**Ring that holds a robot joint's output bearing in its cast aluminium housing**

- Datum z = 0: the housing's front face, with z running inwards.
- Housing: bore 109 mm, floor at z = 5.65 mm, with twelve M3 threads on a 101 mm circle.
- Bearing: 60 x 90 x 13 mm, its front at z = 5.5 mm, so it stands 0.15 mm proud of the floor. Its outer ring must be pressed, its inner ring left free.
- A shaft seal 70 x 78 x 5 mm sits in the part, ending at z = 5.5 mm.
- An O-ring 93 x 1.5 mm must stop grease between part and housing.
- The turning flange in front comes to z = -0.5 mm. Its 70 mm shaft has a 2.5 mm fillet at the foot. Round the flange, a clamp 114 mm across turns with it and comes to z = -1.2 mm.
- Tilting moment on the bearing: 207 N m, either way.
- Quantity: 1,500 a year.

The ring has to press the bearing first and still seal, across the 0.15 mm of gap that it then has to the housing floor.

It's turned from 6061 tube, 108.9 mm across and 5.5 mm thick, and expands with the aluminium housing. Twelve M3 screws at about 2 kN give 24 kN. They pull 6 mm outside the bearing's edge, so the ring tips until its rim lands on the housing floor, which then carries about half. The rim lies 3.5 mm from the screw circle and 9.6 mm from the bearing's edge, and the ring itself resists the tipping with about 27 N m. That leaves (24 × 3.5 + 27) / 9.6 = 11.6 kN on the bearing's edge, 89 mm across. The bearing would lift at 11.6 × 0.089 / 4 = 0.26 kN m, only a quarter over the load.

That's too thin, as the pull of tightened screws can scatter by as much. The screws must be of grade 12.9 and tightened to 3 kN each: 16 kN then stays on the bearing, and it lifts at 0.36 kN m, 1.7 times the load.

- The seal goes in from the bearing side, into a 78 mm bore. A lip 0.5 mm thick stops it, and its 75 mm opening clears the shaft's fillet.
- The O-ring groove is 2 mm wide and lies between bearing and screws, so grease can't reach the screw holes. It's 1.05 mm deep; with the gap, the 1.5 mm cord has 1.2 mm and is squeezed by a fifth, and slightly more once the ring has tipped.
- Counterbores 3 mm deep sink the screw heads flush, because the clamp turns only 1.2 mm away.

CAD program (CadQuery, mm):

```python
"""Large retainer. Its front face lies at z = -61.5 here, which is z = 0 in the brief; z runs inwards in both."""

import cadquery as cq

nose = -61.5
seal = 78
retainer, retainer_thick = 109, 5.5
retainer_circle, retainer_screw, retainer_count = 101, 3, 12
cord, o_groove, o_ring = 1.5, (2, 1.2), 93
SEAL_LIP = 0.5
NIP = 0.15  # the output bearing stands proud of its seat, so that the retainer presses it before it lands
BREAK = 0.5
bearing_z = nose + retainer_thick
recess_z = bearing_z + NIP
CLEAR = 3.4
HEAD = 5.5

# Middle diameter and floor of the groove whose O-ring seals on the housing, between the bearing and the screws; it is squeezed by a fifth.
middle, floor = o_ring + cord - 0.2, recess_z - o_groove[1]
wide = o_groove[0]

outer_r = (retainer - 0.1) / 2
seal_r = seal / 2
lip_r = seal_r - 1.5

piece = (
    cq.Workplane("XZ")
    .polyline([
        (lip_r, nose),
        (outer_r - 0.3, nose),
        (outer_r, nose + 0.3),
        (outer_r, bearing_z - BREAK),
        (outer_r - BREAK, bearing_z),
        (seal_r + 0.3, bearing_z),
        (seal_r, bearing_z - 0.3),
        (seal_r, nose + SEAL_LIP),
        (lip_r, nose + SEAL_LIP),
    ])
    .close()
    .revolve(360, (0, 0, 0), (0, 1, 0))
)

groove = (
    cq.Workplane("XY", origin=(0, 0, floor))
    .circle((middle + wide) / 2)
    .circle((middle - wide) / 2)
    .extrude(recess_z - floor)
)
piece = piece.cut(groove)

result = (
    piece.faces("<Z")
    .workplane(origin=(0, 0, nose))
    .polarArray(retainer_circle / 2, 15, 360, retainer_count)
    .cboreHole(CLEAR, HEAD + 0.5, retainer_screw)
)
```
